- Covers the slit through which a robot's scanner looks out, and gives the side shells their lower fixing.
- Datum: robot's axis; y forward; heights from the floor.
- Rests on four posts, tops at z = 323, M4 threads at (±172, 31) and (±30, 126).
- Side shells: lugs land on its upper face at (±188, 55) and (±70, 183), M4 from above. One lug may be leaned on with 100 N.
- Router, 170 g, on top: M3 at (±46, 160).
- The slit's back wall runs at y = 140 between x = ±42, then straight to (±234, −2). The roof must cover wall and posts.
- Keep clear of two 20 mm square uprights at (±115, 36), and of the shell, inner radius 223.
- Seen from outside in the slit's shadow. Yearly need: 1,500.

Six threads have to sit in this plate; nuts beneath it would hang in the open slit. I take 6 mm aluminium, which gives M4 eight turns, laser-cut and tapped. Powder coat in black keeps the slit dark.

The outer edge is an arc of radius 220, 3 mm inside the shell. The back edge follows the slit's wall, 24 mm behind it. That leaves metal round the post holes, and still passes the uprights' corners by about 3 mm.

The worst load is a lean on the lug at (70, 183), 70 mm from its nearest post. On a strip 60 mm wide, 100 × 70 / 360 gives 19 MPa, so strength doesn't set the thickness; the threads do.

The four post holes are 4.5 mm, so that the plate settles on its posts before the screws are tightened.

The model, in CadQuery:

```python
"""Slit roof."""

import math
import cadquery as cq

WAIST_R, WAIST_Z = 214.5, 520
LEAN = 0.4  # degrees by which the jacket narrows above the waist
FLARE_R = 1650
SLIT_Z0 = 275
SLIT_Y = -3
SLIT_APEX = (42, 140)  # the slit's back wall runs from here to the flank
TIER_T = 6  # slit roof, bay deck and top plate: aluminium, thick enough to tap
DECK_Z = 238
ROOF_POST_L, ROOF_R = 85, 220
ROOF_Z = DECK_Z + ROOF_POST_L + TIER_T
ROOF_POSTS = [(-172, 31), (-30, 126), (30, 126), (172, 31)]
FLANK_LOW_LUGS = [(188, 55), (70, 183)]  # on the slit's roof
ROUTER_Y, ROUTER_SCREW_X = 160, 46


def tan(degrees):
    return math.tan(math.radians(degrees))


def jacket_radius(z):
    below = max(WAIST_Z - z, 0)
    return WAIST_R + (WAIST_Z - z) * tan(LEAN) + FLARE_R - math.sqrt(FLARE_R**2 - below**2)


def slit_wall(inset=0):
    """The back wall of the lidar's slit, from its apex to the flank."""
    x, y = SLIT_APEX
    front = SLIT_Y + 1
    flank = jacket_radius(SLIT_Z0)
    slope = (y - front) / (flank - x)
    drop = inset * math.hypot(1, slope)
    return (x + (drop - inset) / slope, y + inset), (flank + drop / slope, front)


def pair(x, y=0):
    return [(-x, y), (x, y)]


def mirrored(places):
    return [*places, *((-x, y) for x, y in places)]


def make_slit_roof():
    (apex_x, apex_y), (foot_x, front_y) = slit_wall(-24)
    rim_x = math.sqrt(ROOF_R**2 - front_y**2)
    return (
        cq.Workplane("XY", origin=(0, 0, ROOF_Z))
        .moveTo(rim_x, front_y)
        .lineTo(foot_x, front_y)
        .lineTo(apex_x, apex_y)
        .lineTo(-apex_x, apex_y)
        .lineTo(-foot_x, front_y)
        .lineTo(-rim_x, front_y)
        .threePointArc((0, ROOF_R), (rim_x, front_y))
        .close()
        .extrude(-TIER_T)
        .edges("|Z")
        .fillet(4)
        .pushPoints(ROOF_POSTS)
        .hole(4.5)
        .pushPoints(mirrored(FLANK_LOW_LUGS))
        .hole(4)
        .pushPoints(pair(ROUTER_SCREW_X, ROUTER_Y))
        .hole(3)
    )


result = make_slit_roof()
```
